Close the underside of a drone's rear left arm, so that the motor's three 0.9 mm wires stay inside and the motor's seat has support from below.

From the hinge axis (x along the arm) and the underside of the arm's eye (z up):

- The arm is a channel with 1.1 mm walls, 8.6 mm wide outside, its centre 5.9 mm to the left of the hinge, looking out along the arm (y 5.9). It widens to a cup of 9.4 mm radius round the motor at x 74.
- Its lower edge lies at z 0 up to x 17, drops to -3.9 at x 23 and slopes to -6.2 at x 64.6, then runs level.
- Bosses of 3.4 mm with pilot holes, at x 15 and 56.5, end 2.4 mm above that edge.
- The motor's seat has its underside at z -0.3. Three screws on an 11 mm circle, one of them at its outer end (x 79.5), must stay reachable with the arm closed.
- The wires leave beside the eye, so stop short of it.
- On the eye's other side a solid web fills the channel's right edge, up to a line from the hinge axis to x 9, y 2.4.

The ground is at z -9.4. In a rough landing the craft's whole weight, 1.5 N, may come down here. 100,000 a year.

With the ground only 3.2 mm below the arm's end, this piece will be landed on, so it has to pass that load to the motor's seat and not to its screws. It is an ABS injection moulding, a 1.1 mm plate that follows the arm's stepped lower edge and sits flush between its walls with 0.1 mm of play.

At the motor end a raised rim stands inside the cup and reaches up to the seat's underside at z -0.3. It carries a blow from below straight into the seat, and it locates the cover sideways. Its 14.5 mm bore leaves room for the wires and the motor's screws.

Two 5 mm posts meet the arm's bosses. They are counterbored, so the screw heads lie inside. Three 2.2 mm holes under the motor's screws let a driver through, and a motor can be tightened without opening the arm. The plate ends at x 8.5, clear of the eye, the wires' way out and the web beside the eye. If it ran on to x 6.8, its right corner would stand 0.2 mm inside that web, more than the 0.1 mm of play, and the cover couldn't seat; at x 8.5 there is 0.1 mm between them.

CAD program (CadQuery, mm):

```python
"""Rear left cover."""

import math
import cadquery as cq

WALL = 1.1
DRAFT = 1
FAR = 90  # beyond every piece
CLEAR_D = 1.6
POST_D = 5.2
HEAD_ROOM = 3.1
EYE_R = 5.6
ARM_L = 74
ARM_OFFSET = 5.9
ARM_W = 8.6
CUP_R = 9.4
ARM_NECK = 8
ARM_FAR = ARM_OFFSET + ARM_W / 2
ARM_STEP = (17, 23)
ARM_SCREWS, COVER_BOSS = (15, 56.5), 2.4
ARM_NAMED_Z = 7  # the drafted plan has its named sizes at this height
UNDER_STEP, UNDER_END, SEAT = -3.9, -6.2, 0.8  # heights over the underside of the eye
SPIGOT_BORE, DRIVER_D = 14.5, 2.2
MOTOR_PCD = 11


def tan(degrees):
    return math.tan(math.radians(degrees))


def peg(x, y, z0, z1, d, draft=0):
    """A round pin of diameter d at z0 that narrows toward z1 by draft."""
    length, base, way = abs(z1 - z0), cq.Vector(x, y, z0), cq.Vector(0, 0, math.copysign(1, z1 - z0))
    if draft:
        return cq.Solid.makeCone(d / 2, d / 2 - length * tan(draft), length, base, way)
    return cq.Solid.makeCylinder(d / 2, length, base, way)


NECK_ANGLE = math.degrees(math.atan2(ARM_FAR, ARM_NECK) - math.asin(EYE_R / math.hypot(ARM_FAR, ARM_NECK)))


def arm_outline(inset, z):
    """The plan of an arm: eye, neck, beam, and the flare into the motor cup."""
    near, far = ARM_OFFSET - ARM_W / 2 + inset, ARM_FAR - inset
    eye, cup, flare, throat = EYE_R - inset, CUP_R - inset, 16 + inset, 5.5 + inset

    def on(centre, r, degrees):
        a = math.radians(degrees)
        return (centre[0] + r * math.cos(a), centre[1] + r * math.sin(a))

    flare_angle = math.degrees(math.acos((ARM_W / 2 - inset + flare) / (cup + flare)))
    flare_x = ARM_L - (cup + flare) * math.sin(math.radians(flare_angle))
    throat_angle = math.degrees(math.acos((throat - near) / (eye + throat)))
    throat_x = (eye + throat) * math.sin(math.radians(throat_angle))
    arcs = [  # centre, radius, from, to
        ((0, 0), eye, 90 + NECK_ANGLE, 270 + throat_angle),
        ((throat_x, near - throat), throat, 90 + throat_angle, 90),
        ((flare_x, near - flare), flare, 90, 90 - flare_angle),
        ((ARM_L, ARM_OFFSET), cup, -90 - flare_angle, 90 + flare_angle),
        ((flare_x, far + flare), flare, flare_angle - 90, -90),
    ]
    bends = [(on(c, r, (a + b) / 2), on(c, r, b)) for c, r, a, b in arcs]
    return (
        cq.Workplane("XY", origin=(0, 0, z))
        .moveTo(*on(*arcs[0][:3]))
        .threePointArc(*bends[0])
        .threePointArc(*bends[1])
        .lineTo(flare_x, near)
        .threePointArc(*bends[2])
        .threePointArc(*bends[3])
        .threePointArc(*bends[4])
        .lineTo(ARM_NECK + inset * tan(NECK_ANGLE / 2), far)
        .close()
        .val()
    )


def arm_prism(inset):
    """The plan drawn up with its draft."""
    wires = [arm_outline(inset + (z - ARM_NAMED_Z) * tan(DRAFT), z) for z in (-8, 12)]
    return cq.Workplane(obj=cq.Solid.makeLoft(wires, True))


def arm_under(x):
    if x < ARM_STEP[0]:
        return 0
    return UNDER_STEP + (UNDER_END - UNDER_STEP) * min((x - ARM_STEP[1]) / (ARM_L - CUP_R - ARM_STEP[1]), 1)


def below_arm(rise=0):
    """All that lies below the arm's stepped underside, raised by rise."""
    line = [
        (-40, 0),
        (ARM_STEP[0] + rise * 0.3, 0),
        (ARM_STEP[1] + rise * 0.3, UNDER_STEP),
        (ARM_L - CUP_R, UNDER_END),
        (130, UNDER_END),
    ]
    profile = [(x, z + rise) for x, z in line] + [(130, -FAR), (-40, -FAR)]
    return cq.Workplane("XZ").polyline(profile).close().extrude(FAR, both=True)


def cup_spigot():
    """A cover's rim stands in the motor cup and under the motor's seat: it takes a landing and a knock on the leg."""
    bottom, top = UNDER_END + 0.5, SEAT - WALL
    block = cq.Workplane("XY", origin=(ARM_L + 5, 5, bottom)).rect(20, 30).extrude(top - bottom, taper=0.6)
    return (
        arm_prism(WALL + 0.1)
        .intersect(block)
        .cut(peg(ARM_L, ARM_OFFSET, top, UNDER_END, SPIGOT_BORE, 0.6))
    )


def arm_cover():
    cover = (
        arm_prism(WALL + 0.1)
        .intersect(below_arm(WALL))
        # it ends short of the eye, and clears the web beside it
        .cut(cq.Workplane("XY").box(17.5, 21, 4, centered=False).translate((-9, -9, -1)))
        .union(cup_spigot())
    )
    for x in ARM_SCREWS:
        under = arm_under(x)
        tip = under + COVER_BOSS
        cover = (
            cover.union(peg(x, ARM_OFFSET, tip, under - 0.3, POST_D - 0.2, -DRAFT))
            # the counterbore and clearance hole through a post
            .cut(peg(x, ARM_OFFSET, tip - WALL, under - 1, HEAD_ROOM, -0.6))
            .cut(peg(x, ARM_OFFSET, tip + 0.1, tip - 1.5, CLEAR_D))
        )
    drivers = (  # a driver reaches the motor's screws
        cq.Workplane("XY", origin=(ARM_L, ARM_OFFSET, UNDER_END))
        .polarArray(MOTOR_PCD / 2, 0, 360, 3)
        .circle(DRIVER_D / 2)
        .extrude(1.5 * WALL, both=True)
    )
    return cover.cut(below_arm()).cut(drivers)


result = arm_cover()
```
